Two sliding tubes in a cane rattle, and this part silences them by gripping the inner one, which is 19 mm outside. Above it is the flat end of a fixed spigot, an annulus from 19.7 to 24.5 mm in diameter; call that face the datum. Round it is a nut with a cone inside, 20 degrees from the axis, which narrows downward from 23.3 to 19.6 mm. With the nut tight, the cone's wide end is 1.5 mm below the datum, and at 3 mm below the datum the cone is 22.2 mm wide. Each turn moves the nut 1.5 mm. One turn back must free the tube so that it slides for a height change. The part doesn't carry the user's weight. It is squeezed and released for years, gets wet, and is needed 100,000 times a year.

The grip has to be all round, or the tube would be pushed off centre. So I use a ring with a single slit, closed by the nut's cone.

Its bore is moulded at the tube's own 19 mm, so it touches all round with little squeeze. The 2 mm slit lets the bore close by up to about 0.6 mm, which covers tolerance and wear.

Outside, the upper 3 mm is a plain 22.2 mm land that fills out the flat face against the spigot. The lower 3 mm tapers at 20 degrees to match the nut. One turn back opens the cone by 2 x 1.5 x tan 20° = 1.1 mm, so the ring lets go well within it.

It is moulded in nylon (PA6), which stands repeated flexing and rubbing on the tube. The slit's faces have a degree of draft, so the blade that forms it pulls out along the axis.

The part in CadQuery (millimetres):

```python
"""Clamp ring. A split cone, moulded at the lower tube's size; the origin is on its top face."""

from math import radians, tan
import cadquery as cq

DRAFT = 1
LOWER_D = 19
RING_D, RING_H, RING_LAND, RING_SLIT, CONE = 22.2, 6, 3, 2, 20


def lean(height, angle=DRAFT):
    return height * tan(radians(angle))


ring = (
    cq.Workplane("XZ")
    .polyline([
        (LOWER_D / 2, 0),
        (LOWER_D / 2, -RING_H),
        (RING_D / 2 - lean(RING_H - RING_LAND, CONE), -RING_H),
        (RING_D / 2, -RING_LAND),
        (RING_D / 2, 0),
    ])
    .close()
    .revolve(360, (0, 0, 0), (0, 1, 0))
)

slit = (
    cq.Workplane("XY", origin=(-LOWER_D / 2, 0, -RING_H))
    .rect(LOWER_D / 2, RING_SLIT)
    .extrude(RING_H, taper=DRAFT)
)

result = ring.cut(slit)
```
